Design the piece that holds a door's gearmotor over its gears.
- Datum: the motor's output axis, y to the rear, mm.
- Motor: 0.36 kg, with four M4 threads 6 deep at (±15, 13) and (±15, −35), and a round boss 13 across and 1 high about the shaft. Its screws are M4 × 8.
- Three posts of equal height stand at (−58, 1.6), (−29, −40) and (6, 44). M3 screws run down through them into the frame. An idler gear turns on the first post, and drives a door's gear on its far side.
- A clutch on the shaft ends 0.5 below the posts' tops. Its gear, 62 across, ends 1 below them, and has a dish 48.5 across and 4.5 deep for the heads of the motor's screws.
- The clutch slips at 0.5 N m, and the gear's teeth push sideways with 17 N.
- One of the two in each robot hangs upside down.
- Indoors, 3,000 a year.

Motor and posts meet in one plane, so a flat plate is enough: S235, laser cut and zinc plated. The cutting also places all eight holes in one pass. The screws have 0.2 to 0.25 mm of play each way in them, which leaves room to set the gears' mesh before tightening.

I choose 2.5 mm for the motor's screws. An M4 × 8 then enters the motor by 5.5 mm and stops short of the end of its 6 mm thread. The load is small: 0.5 N m across the two posts that stand 91 mm apart is 5.5 N on each. The teeth's 17 N comes on top, which makes 23 N at most. The idler is pushed the same way by the gears on both its sides, with 17 N each, so its post takes up to 34 N, which is still little for an M3 screw.

A 14 mm hole takes the motor's boss with 0.5 mm round it, so the boss doesn't limit that setting. The plate reaches out to the idler's post as well, and so holds that post at its upper end too. The outline is a six-sided shape drawn round the holes, with 6 mm corners.

CAD program (CadQuery, mm):

```python
"""Motor plate. The motor's axis lies at x = 29, y = 44.85; the posts meet the face at z = 0, and the motor the one at z = 2.5."""

import math
import cadquery as cq

CLEAR = {3: 3.4, 3.5: 4, 4: 4.5, 5: 5.5, 6: 6.6, 8: 9}  # clearance holes
PIVOT_Y = -195
LINK = 120
LEAD = 2
PIN_Y = PIVOT_Y + LINK * math.cos(math.radians(LEAD))
AXIS_Y = 2 * PIN_Y - PIVOT_Y
MODULE = 2
PINION_TEETH = 29
PINION_R = MODULE * PINION_TEETH / 2
PINION_AT = (PINION_R, AXIS_Y)
IDLER_LIFT = math.pi * MODULE / 4  # the idler's post stands a quarter of a tooth's pitch to the rear of the motor's axis
IDLER_AT = (-PINION_R, AXIS_Y + IDLER_LIFT)
MOTOR_PLATE_T = 2.5
MOTOR_POSTS = [(0, AXIS_Y - 40), (35, AXIS_Y + 44)]
MOTOR_HOLES = [(x * 15, y) for x in (-1, 1) for y in (13, -35)]
MOTOR_SCREWS = [(PINION_R + x, AXIS_Y + y) for x, y in MOTOR_HOLES]

edge = [(-38, AXIS_Y - 8), (-6, AXIS_Y - 49), (52, AXIS_Y - 43), (52, AXIS_Y + 53), (28, AXIS_Y + 53), (-38, AXIS_Y + 10)]

result = (
    cq.Workplane("XY")
    .polyline(edge)
    .close()
    .extrude(MOTOR_PLATE_T)
    .edges("|Z")
    .fillet(6)
    .faces(">Z")
    .workplane(origin=(0, 0, MOTOR_PLATE_T))
    .pushPoints([IDLER_AT, *MOTOR_POSTS])
    .hole(CLEAR[3])
    .pushPoints(MOTOR_SCREWS)
    .hole(CLEAR[4])
    .pushPoints([PINION_AT])
    .hole(14)
)
```
